- Keeps dust out of the top slot of a slider while its carriage passes.
- Datum: base front end y = 0, slot centre x = 0; mm.
- Slot 11 wide in a flat deck at z 40. Magnets lie flush beside it, from x 5.6 to 8.6 on both sides.
- Clamped at both ends by M3 screws at x ±4.5, y 1 and 219. Slack must be adjustable there. Free deck extends from y -4 to 223.9.
- The carriage lifts it by 6.4 over a guide and lays it down again within 42 either side of its centre, with bends of 25 radius. This wave travels with the carriage, between centres at y 57 and 163.
- The openings it passes are 18.4 wide.
- Speed up to 900 mm/s; dry, indoors.
- 6,000 a year.

The strip must cling to magnets, bend on every pass and spring flat again. Cold-rolled 301 does all three: rolling makes it both hard and magnetic. It is slit from coil, pierced and cut to length, and never bent for good.

Thickness follows from the 25 mm radius. At 0.1 mm the surface stress is 190,000 x 0.05 / 25 = 380 MPa, well inside the material's spring range; double the thickness would double it. The bending reverses on every pass, so life still needs a test.

A width of 18 mm covers both magnets by 0.4 mm and clears the openings by 0.2 mm at each side.

The wave takes up about 2 mm more strip than the straight way. The flat strip is therefore cut 228.8 mm long, with its clamp holes 220 mm apart along it where the screws are 218 mm apart. The holes are slots with 1.2 mm between centres, so the slack can be set at either end. The strip runs 3.4 mm past each end of the base.

CAD program (CadQuery, mm):

```python
"""Dust strip. A flat spring strip, drawn as it lies when fitted, lifted by the carriage.

y = 0 is the carriage's middle, here 130.5 behind the base's front end.
"""

import math
import cadquery as cq

CLEAR = {2: 2.4, 2.5: 2.9, 3: 3.4}
CAR_Y = 130.5
BASE_L = 220
DECK_Z = 40
CLAMP_SCREW_X = 4.5
CLAMP_SCREW_Y = 1
STRIP_W, STRIP_T, STRIP_PAST = 18, 0.1, 3.4
STRIP_SET = 1.2  # centre-to-centre length of the slots in which its slack is set
HUMP_H, HUMP_R, HUMP_ANGLE, SHOE_Y = 6.4, 25, 22, 42  # the strip's way through the carriage
HUMP_ARC = (HUMP_R * math.sin(math.radians(HUMP_ANGLE)), HUMP_R * (1 - math.cos(math.radians(HUMP_ANGLE))))
HUMP_TOP = SHOE_Y - 2 * HUMP_ARC[0] - (HUMP_H - 2 * HUMP_ARC[1]) / math.tan(math.radians(HUMP_ANGLE))


def under_strip(y0, y1):
    """All that lies under the strip, seen from the side."""
    (run, rise), top = HUMP_ARC, DECK_Z + HUMP_H
    return (
        cq.Workplane("YZ")
        .moveTo(y0, DECK_Z)
        .lineTo(-SHOE_Y, DECK_Z)
        .tangentArcPoint((run, rise))
        .lineTo(-HUMP_TOP - run, top - rise)
        .tangentArcPoint((run, rise))
        .lineTo(HUMP_TOP, top)
        .tangentArcPoint((run, -rise))
        .lineTo(SHOE_Y - run, DECK_Z + rise)
        .tangentArcPoint((run, -rise))
        .lineTo(y1, DECK_Z)
        .lineTo(y1, 0)
        .lineTo(y0, 0)
        .close()
    )


STRIP_ENDS = (-STRIP_PAST - CAR_Y, BASE_L + STRIP_PAST - CAR_Y)
CLAMP_SCREWS = [(x, y) for y in (CLAMP_SCREW_Y, BASE_L - CLAMP_SCREW_Y) for x in (-CLAMP_SCREW_X, CLAMP_SCREW_X)]

below = under_strip(*STRIP_ENDS).extrude(STRIP_W / 2, both=True)
slots = (
    cq.Workplane("XY", origin=(0, -CAR_Y, DECK_Z))
    .pushPoints(CLAMP_SCREWS)
    .slot2D(STRIP_SET + CLEAR[3], CLEAR[3], 90)
    .extrude(STRIP_T)
)
strip = below.translate((0, 0, STRIP_T)).cut(below).cut(slots)

result = strip
```
